A robot's cable bundle, 45 mm thick, lies as a flat spiral in the fixed base. This arm hangs from the turning column and carries the spiral's inner end round with it. Origin on the waist axis at the base's sole; z up, mm.

- Column seat: z 406, facing up, two M8 threads at (0, −66) and (0, −94).
- It must pass down a tube of 82 bore, from z 400 to 190, that also holds the bundle. It is fitted from above after the tube.
- The bundle is clamped at (44, 64, 64). The clamp has an M12 stud along y and holds the bundle 88 from its seat.
- A tie mount with an M6 screw holds the bundle at z 172, off the tube's mouth.
- The spiral's tray has its floor at z 5.
- Drag: up to 100 N, any horizontal way.
- 200 a year.

The arm is one strip of 10 mm S235, laser-cut and bent once. A welded bracket would need a jig to keep its long leg straight.

The leg is 32 mm wide and stands 24 mm off the axis. Its corners clear the tube by about 3 mm, and 65 mm remains in front of it for the 45 mm bundle. At the top it bends to a flat foot for the two M8 screws.

At the bottom a crank reaches sideways to the clamp. Leg and crank together are 76 mm wide, so the piece still passes the 82 mm tube when shifted sideways. The crank ends at z 48, well above the tray's floor.

The clamp's M12 and the tie mount's M6 are tapped straight through the 10 mm plate. With 100 N along y at the clamp, the foot sees about 90 MPa at its first screw hole.

The model, in CadQuery:

```python
"""Loop driver."""

import math
import cadquery as cq

CLEARANCE = {3: 3.4, 4: 4.5, 5: 5.5, 6: 6.6, 8: 9, 10: 11, 12: 13.5, 16: 17.5, 24: 25}
DRIVER_W, DRIVER_T, DRIVER_Y, DRIVER_SEAT, DRIVER_END = 32, 10, -24, 406, -106  # the arm that turns the cable loop's inner end with the column
DRIVER_THROW = 44
DRIVER_Z = 64
MOUNT_Z = 172


def driver_leg(top):
    """The arm's leg and its crank, in x and z."""
    half, reach = DRIVER_W / 2, DRIVER_THROW + DRIVER_W / 2
    return (
        cq.Workplane("XZ", origin=(0, DRIVER_Y, 0))
        .polyline([(-half, top), (-half, DRIVER_Z - half), (reach, DRIVER_Z - half), (reach, DRIVER_Z + half), (half, DRIVER_Z + half), (half, top)])
        .close()
        .extrude(DRIVER_T)
        .edges("|Y and (not >Z)")
        .fillet(12)
    )


# leg, with the tapped holes for the mount and the clip
leg_top = DRIVER_SEAT - DRIVER_T
leg = (
    driver_leg(leg_top)
    .faces("<Y")
    .workplane(origin=(0, 0, 0))
    .pushPoints([(0, MOUNT_Z)])
    .hole(6)
    .pushPoints([(DRIVER_THROW, DRIVER_Z)])
    .hole(12)
)

# bend and foot, in y and z
bend_y = DRIVER_Y - 2 * DRIVER_T
inner, outer = DRIVER_T, 2 * DRIVER_T
c45 = math.cos(math.radians(45))
foot = (
    cq.Workplane("YZ")
    .moveTo(DRIVER_Y, leg_top)
    .threePointArc((bend_y + outer * c45, leg_top + outer * c45), (bend_y, leg_top + outer))
    .lineTo(DRIVER_END, DRIVER_SEAT + DRIVER_T)
    .lineTo(DRIVER_END, DRIVER_SEAT)
    .lineTo(bend_y, DRIVER_SEAT)
    .threePointArc((bend_y + inner * c45, leg_top + inner * c45), (bend_y + inner, leg_top))
    .close()
    .extrude(DRIVER_W / 2, both=True)
    .faces(">Z")
    .workplane(origin=(0, 0, 0))
    .pushPoints([(0, -66), (0, -94)])
    .hole(CLEARANCE[8])
)

result = leg.union(foot)
```
